Two forearms of a drawing toy meet around an upright felt pen. One carries the pen's tube, and the other ends in a ring that has to turn about the pen. This cap joins them. Zero height is the top face of the tube's collar.

Neighbours:
- tube collar: 20.4 mm across, with a socket 14.15 mm across at its floor and 6.4 mm deep
- ring: bore 17.75 mm at its lower end, widening to 17.86 mm at its upper end, from +0.05 to +5.35 mm, 20.4 mm across
- pen: 9.5 mm across; it slides in from above and must move up and down freely. Its lower guide, 9.6 mm across, is at -39.1 mm.

The ring turns through about 75 degrees, lightly and without wobble. The pen should have no more than 0.2 mm of play here, since play shows in the drawing. Once fitted, the joint is never opened, and children must not get it apart. The top is visible. 50,000 a year.

The cap does three jobs on one axis: it is a bearing for the ring, a guide for the pen and a lid for the joint. I turn these into three steps of one moulded ABS piece.

A spigot, 14 mm across and 6.3 mm long, is cemented into the tube's collar. Above it a journal, 17.6 mm across at its foot and widening upward with the ring's bore, carries the ring with 0.15 mm of play. A flange 1.3 mm thick and 20.4 mm across closes the top in line with the ring. The journal is 5.4 mm high and the ring 5.3 mm, so the ring stays free after cementing.

The pen's bore is 9.65 mm at its lower end and opens slightly toward the top, as the core needs. The tight end therefore guides the pen at -6.3 mm, 33 mm above the lower guide.

Between pen and ring the plastic would be almost 4 mm thick. A closed groove, 1.7 mm wide at its mouth and 5.2 mm deep, thins it out from above, so that the journal shrinks less out of round. It narrows by 0.1 mm toward its floor, so that its core draws, and leaves a floor of 1.5 mm and walls of about 1.3 mm toward the pen and 1 mm toward the ring. Two curved pockets 3 mm deep would fail at this: they would reach only 1.7 mm down the 5.4 mm journal, whose lower 3.7 mm would stay solid, and the solid bridges between them, about 7 mm wide, would draw its top oval.

CAD program (CadQuery, mm):

```python
"""Holder cap. The top face of the tube's collar, zero height in the brief, lies at z = 51.8 here."""

import cadquery as cq

HOLDER_D = 20.4
HOLDER_SPLIT = 51.8
HOLDER_TOP = 58.5
CAP_T = 1.3
JOURNAL_D, SPIGOT_D, SPIGOT_L = 17.6, 14, 6.3
PEN_D = 9.5
PEN_BORE = PEN_D + 0.15


def turned(profile):
    """A body of revolution about z through the corners (r, z)."""
    return cq.Workplane("XZ").polyline(profile).close().revolve(360, (0, 0, 0), (0, 1, 0))


r, journal, spigot, bore, under = HOLDER_D / 2, JOURNAL_D / 2, SPIGOT_D / 2, PEN_BORE / 2, HOLDER_TOP - CAP_T
low = HOLDER_SPLIT - SPIGOT_L
cap = turned([(bore + 0.5, HOLDER_TOP), (r - 0.3, HOLDER_TOP), (r, HOLDER_TOP - 0.3), (r, under), (journal + 0.06, under), (journal, HOLDER_SPLIT), (spigot + 0.07, HOLDER_SPLIT),
              (spigot, low + 0.4), (spigot - 0.4, low), (bore, low), (bore + 0.14, HOLDER_TOP - 0.4)])
floor = HOLDER_TOP - 5.2
cap = cap.cut(turned([(6.25, floor), (7.85, floor), (7.9, HOLDER_TOP), (6.2, HOLDER_TOP)]))  # a closed groove cores out the journal to 1.5 mm above its foot

result = cap
```
